- Covers the middle of a three-jaw gripper, keeping grease in and dirt out. Must come off for service.
- Sits in a round recess, Ø51.5 and 2.5 deep, and must not stand proud. Datum: recess floor and axis.
- Three jaws at 120° pass up through it, each 14 wide, inner end at radius 19 when closed; they move outward only.
- Each jaw has a lower step 0.4 below the floor. Its inner end moves out to radius 17.2, and must stay covered.
- A cam rises to 0.5 below the floor.
- Fixing: three M4 countersunk screws, heads 7.5, on a 40 mm circle midway between the jaws.
- No working load; indoor air with coolant mist.
- 600 a year.

Flat, unloaded and exposed to mist, this is a sheet part: stainless steel 304, laser cut, which needs no press tool at 600 a year and no paint. Sheet of 2.5 mm fills the recess flush.

The disc is 51 mm across, 0.25 mm clear all round. Three notches 15 mm wide leave 0.5 mm on each side of a jaw. They start at radius 18.2: that is 0.8 mm clear of the closed jaw, and still covers the step by 1 mm when the jaw is fully open.

The countersinks are 8.4 mm across, wider than the 7.5 mm heads, so the heads do not stand proud. They are 1.8 mm deep and leave 0.7 mm of straight hole.

The model, in FreeCAD:

```python
"""Centre plate."""

import FreeCAD as App
import Part
from FreeCAD import Vector

JAWS = 3
FIRST_JAW = 90                      # degrees from +x
JAW_ANGLES = [FIRST_JAW + k * 360 / JAWS for k in range(JAWS)]
BOLT_ANGLES = [a + 180 / JAWS for a in JAW_ANGLES]      # midway between the jaws
NECK_W = 15
PLATE_D = 51
PLATE_T = 2.5
SCREW_PCD = 40
SCREW_D = 4
SCREW_HEAD_H = 2.2
SCREW_HOLE, SCREW_SINK = 4.8, SCREW_D + 2 * SCREW_HEAD_H
PAD_IN = 19
NOTCH_X, NOTCH_W = PAD_IN - 0.8, NECK_W     # the notch starts 0.8 inside the closed jaw's inner end

ORIGIN, Z = Vector(0, 0, 0), Vector(0, 0, 1)

# the cylinder's seam is turned into the first notch
plate = Part.makeCylinder(PLATE_D / 2, PLATE_T).rotated(ORIGIN, Z, FIRST_JAW)

notch = Part.makeBox(PLATE_D, NOTCH_W, PLATE_T, Vector(NOTCH_X, -NOTCH_W / 2, 0))
for angle in JAW_ANGLES:
    plate = plate.cut(notch.rotated(ORIGIN, Z, angle))

sink_h = (SCREW_SINK - SCREW_HOLE) / 2      # 90 degree countersink
hole = Part.makeCylinder(SCREW_HOLE / 2, PLATE_T, Vector(SCREW_PCD / 2, 0, 0))
sink = Part.makeCone(SCREW_HOLE / 2, SCREW_SINK / 2, sink_h,
                     Vector(SCREW_PCD / 2, 0, PLATE_T - sink_h))
for angle in BOLT_ANGLES:
    plate = plate.cut(hole.rotated(ORIGIN, Z, angle))
    plate = plate.cut(sink.rotated(ORIGIN, Z, angle))

result = plate.removeSplitter()
Part.show(result)
```
